A hollow leg holds up a light sensor mast on a truck, and its front is still open. Two 3 mm steel skins form its sides, 60 mm over their outer faces, and a 3 mm steel strip closes its back. Seen square to the skins, their front edges start at the foot and rake back 43° from the leg's axis for the first 290 along it, then 21° up to 1,244, with a radius of 500 between. The leg leans 17° sideways, yet stands on a level foot plate and ends under a level cap. Cables run inside. The leg carries a 0.9 kg scanner that must not sway, and takes the odd knock. Design the front closure, 30 a year.

Closing the front turns an open channel into a box, which is what keeps the scanner from swaying. I use one strip of 3 mm S235, the same thickness as the skins, so all the seams weld alike.

It is 54 wide and fits between the skins with its face flush with their edges. The seam then lies on the corner, where it can be ground, and the strip's width doesn't add to the leg's. The knee is rolled to 500 on the front face, so one piece runs from foot to cap without a joint.

Because the leg leans, square ends would touch the level plates at one corner only. The laser cuts them at a slant across the width: tan 17° / cos 43° gives 23° at the foot, and tan 17° / cos 21° gives 18° at the cap.

The part in FreeCAD (millimetres):

```python
"""Left leg strip, drawn lying down.

x runs forward, y up the leg's axis from the foot, and z through the leg from the outer face that it leans away from.
The front edge starts at x = 1105, y = 0.
"""

import FreeCAD as App
import Part
from FreeCAD import Vector
from math import cos, radians, sin, tan

DECK = 1100
FOOT_T, TOWER_TOP = 10, 2300
LEG_T = 60
LEG_SKIN = 3
LEG_LEAN = radians(17)
LEG_L = (TOWER_TOP - DECK - FOOT_T) / cos(LEG_LEAN)
LEG_TOE = 1105
KNEE = 290
KNEE_R = 500
RAKE_TOE = radians(43)
RAKE_FRONT = radians(21)
Z = Vector(0, 0, 1)


def outline(corners):
    """A face through corners (x, y) or (x, y, radius)."""
    points = [Vector(c[0], c[1], 0) for c in corners]
    starts, ends, arcs = list(points), list(points), {}
    for k, corner in enumerate(corners):
        if len(corner) == 3:
            p, r = points[k], corner[2]
            a = (points[k - 1] - p).normalize()
            b = (points[(k + 1) % len(points)] - p).normalize()
            half = a.getAngle(b) / 2
            starts[k], ends[k] = p + a * (r / tan(half)), p + b * (r / tan(half))
            middle = p + (a + b).normalize() * (r / sin(half) - r)
            arcs[k] = Part.Arc(starts[k], middle, ends[k]).toShape()
    edges = []
    for k in range(len(points)):
        if k in arcs:
            edges.append(arcs[k])
        edges.append(Part.LineSegment(ends[k], starts[(k + 1) % len(points)]).toShape())
    return Part.Face(Part.Wire(edges))


def parallel(points, gaps):
    """The line that runs to the left of the one through points, by a gap for each stretch."""
    points = [Vector(*p) for p in points]
    left = [Z.cross(b - a).normalize() for a, b in zip(points, points[1:])]
    moves = [left[0] * gaps[0]]
    for a, b, p, q in zip(left, left[1:], gaps, gaps[1:]):
        c = a.dot(b)
        moves.append((a * (p - q * c) + b * (q - p * c)) * (1 / (1 - c * c)))
    return [((p + m).x, (p + m).y) for p, m in zip(points, moves + [left[-1] * gaps[-1]])]


def folded(points, t, r):
    """The section of a bent sheet that lies to the left of the line through points; r is the inside radius."""
    face, back = list(points), parallel(points, [t] * (len(points) - 1))
    for k in range(1, len(points) - 1):
        a, b, c = (Vector(*p) for p in points[k - 1:k + 2])
        turns_left = (b - a).cross(c - b).z > 0
        face[k], back[k] = (*face[k], r + t * turns_left), (*back[k], r + t * (not turns_left))
    return outline(face + back[::-1])


def leg_end(depth):
    """How far along the leaning leg a level cut moves, at a depth under the outer face."""
    return depth * tan(LEG_LEAN)


def leg_front(v):
    return LEG_TOE - min(v, KNEE) * tan(RAKE_TOE) - max(v - KNEE, 0) * tan(RAKE_FRONT), v


section = folded([leg_front(v) for v in (-10, KNEE, LEG_L + 30)], LEG_SKIN, KNEE_R)
part = section.translated(Z * LEG_SKIN).extrude(Z * (LEG_T - 2 * LEG_SKIN))
for v, rake, lift, scrap in ((0, RAKE_TOE, LEG_SKIN * sin(RAKE_TOE), -50), (LEG_L, RAKE_FRONT, 0, 50)):
    end = outline([((lift + leg_end(d)) / cos(rake), d) for d in (0, LEG_T)] + [(scrap, LEG_T), (scrap, 0)])
    waste = end.translated(Z * (-2 * LEG_SKIN)).extrude(Z * (4 * LEG_SKIN))
    turn = App.Rotation(Vector(-sin(rake), cos(rake), 0), Z, Vector(cos(rake), sin(rake), 0))
    part = part.cut(waste.transformed(App.Placement(Vector(*leg_front(v)), turn).toMatrix()))

result = part
Part.show(result)
```
